Job: join a servo motor to a robot's column and close the grease room over the reducer's planet wheels. Heights are from the column's web.

The web has a 176 mm bore and eight M6 threads at radius 96, ±15° about 0°, 90°, 180° and 270°. Planet wheels come up through it to 1.5 mm, within 140 mm diameter. The motor's seat must lie at 50 mm. Its spigot is 130 across and 3 high, and it takes four M10 on a 165 mm circle at 45°. A pinion with a 40 mm sealing collar turns on the axis at up to 3,200 rpm and has to run centred between the planets.

The column leaves a round pocket of 213 mm. The motor weighs 13.5 kg, may hang level, and reacts 22 N·m at peak. Semi-fluid grease must go in, and air out, from the motor's side. Coolant may stand outside. We use two per robot, 800 a year.

Centring rules this part, so both fits are turned on one axis: a pilot of 175.98 mm for the web's bore and a 130 mm bore for the motor's spigot. It is 6061-T6 because the loads are small. The round shape comes off the lathe, and milling adds the holes.

The body is 208 mm across and 50 high. The pilot reaches 5 mm into the web and has an O-ring groove. Inside, a room of 166 mm, then 146, clears the planets and holds grease. Above it a wall seats a 40 × 52 × 7 lip seal round the collar.

The M6 heads sit in deep counterbores, 18 mm above the web, so short screws do and nothing stands proud under the motor. The M10 threads are 19 mm deep. Two M10×1 holes at radius 80 lead down into the grease room: one fills, the other vents.

CAD program (FreeCAD, mm):

```python
"""Motor flange."""

import math
import FreeCAD as App
import Part
from FreeCAD import Vector

LEAD = 0.5  # lead-in chamfer
PILOT = 0.02  # play of the pilots that centre a pinion between its planets
PITCH = {3: 0.5, 4: 0.7, 5: 0.8, 6: 1, 8: 1.25, 10: 1.5, 12: 1.75, 20: 2.5}
CLEAR = {3: 3.4, 4: 4.5, 5: 5.5, 6: 6.6, 8: 9, 10: 11, 12: 13.5, 20: 22}
COUNTERBORE = {4: 7.5, 5: 9.5, 6: 11, 8: 14}


def polar(r, degrees):
    return r * math.cos(math.radians(degrees)), r * math.sin(math.radians(degrees))


def bolt_circle(m, pcd, count, first=0):
    return m, tuple(polar(pcd / 2, first + 360 * k / count) for k in range(count))


MAIN_GEAR_BODY = 176
MAIN_MOTOR_SPIGOT = 130
MAIN_MOTOR_BOLTS = bolt_circle(10, 165, 4, 45)
SPIGOT_HEIGHT = 3
FLANGE_D, FLANGE_HEIGHT, FLANGE_PILOT, FLANGE_ROOM, FLANGE_ROOM_TOP, FLANGE_GRIP = 208, 50, 5, 146, 30, 18
FLANGE_BOLTS = (6, tuple(polar(96, a + b) for a in (0, 90, 180, 270) for b in (-15, 15)))
FLANGE_STEP_D, FLANGE_STEP, FLANGE_PLUGS, FLANGE_O_RING = 166, 12, ((0, 80), (0, -80)), -2.5
CORD_GROOVE = 2
CORD_GLAND = 1.2
MAIN_SEAL_OUTSIDE = 52
PLUG_M = 10
PLUG_PITCH = 1
PLUG_THREAD = 10


def turned(profile):
    """Revolves corners (diameter, z) about the z axis."""
    points = [Vector(d / 2, 0, z) for d, z in profile]
    face = Part.Face(Part.makePolygon(points + points[:1]))
    return face.revolve(Vector(0, 0, 0), Vector(0, 0, 1), 360)


def bore(part, top, d, depth, points, above=0):
    """Flat-bottomed holes into a face; above clears what stands over it."""
    return part.cut([Part.makeCylinder(d / 2, depth + above, Vector(x, y, top - depth)) for x, y in points])


def tap_drill(m, pitch=None):
    return round(m - (pitch or PITCH[m]) + 0.01, 1)


def tapped(part, top, bolts, depth):
    """Blind threads, drilled three pitches deeper."""
    m, points = bolts
    part = bore(part, top, tap_drill(m), depth + 3 * PITCH[m], points)
    return bore(part, top, m, depth, points)


def counterbored(part, top, bolts, depth, above):
    """Clearance holes under the plane on which the heads bear, and the heads' room above it."""
    m, points = bolts
    part = bore(part, top, CLEAR[m], depth, points)
    return bore(part, top, COUNTERBORE[m], 0, points, above)


def plug_hole(part, top, point, depth):
    part = bore(part, top, tap_drill(PLUG_M, PLUG_PITCH), depth, [point])
    return bore(part, top, PLUG_M, PLUG_THREAD, [point], above=2)


def ring(outside, inside):
    """A closed profile from an outside and an inside that both run toward +z."""
    return [*outside, *inside[::-1]]


def nose(d, z, way):
    """The two corners of a chamfered shaft end; way is 1 at the upper end and -1 at the lower."""
    return [(d, z - way * LEAD), (d - 2 * LEAD, z)][::way]


def mouth(d, z, way):
    """The two corners of a bore's lead-in."""
    return [(d, z - way * LEAD), (d + 2 * LEAD, z)][::way]


def groove(part, d, low, width):
    """A groove round the z axis, with its floor at diameter d."""
    rim = d + 6
    return part.cut(turned([(d, low), (rim, low), (rim, low + width), (d, low + width)]))


SEAL_TOP = FLANGE_HEIGHT - SPIGOT_HEIGHT - 1
MOTOR_FLANGE = (
    [*nose(MAIN_GEAR_BODY - PILOT, -FLANGE_PILOT, -1), (MAIN_GEAR_BODY - PILOT, 0), (FLANGE_D, 0), (FLANGE_D, FLANGE_HEIGHT - 1), (FLANGE_D - 2, FLANGE_HEIGHT)],
    [(FLANGE_STEP_D, -FLANGE_PILOT), (FLANGE_STEP_D, FLANGE_STEP), (FLANGE_ROOM, FLANGE_STEP), (FLANGE_ROOM, FLANGE_ROOM_TOP), (44, FLANGE_ROOM_TOP), (44, SEAL_TOP - 9),
     (MAIN_SEAL_OUTSIDE, SEAL_TOP - 9), *mouth(MAIN_SEAL_OUTSIDE, SEAL_TOP, 1), (MAIN_MOTOR_SPIGOT, SEAL_TOP), *mouth(MAIN_MOTOR_SPIGOT, FLANGE_HEIGHT, 1)])
FLANGE_GROOVE = (MAIN_GEAR_BODY - 2 * CORD_GLAND, FLANGE_O_RING - CORD_GROOVE / 2, CORD_GROOVE)

flange = turned(ring(*MOTOR_FLANGE))
flange = counterbored(flange, FLANGE_GRIP, FLANGE_BOLTS, FLANGE_GRIP, FLANGE_HEIGHT)
flange = tapped(flange, FLANGE_HEIGHT, MAIN_MOTOR_BOLTS, 19)
flange = groove(flange, *FLANGE_GROOVE)
for point in FLANGE_PLUGS:  # filler and vent
    flange = plug_hole(flange, FLANGE_HEIGHT, point, FLANGE_HEIGHT - FLANGE_STEP + 1)

result = flange.removeSplitter()
Part.show(result)
```
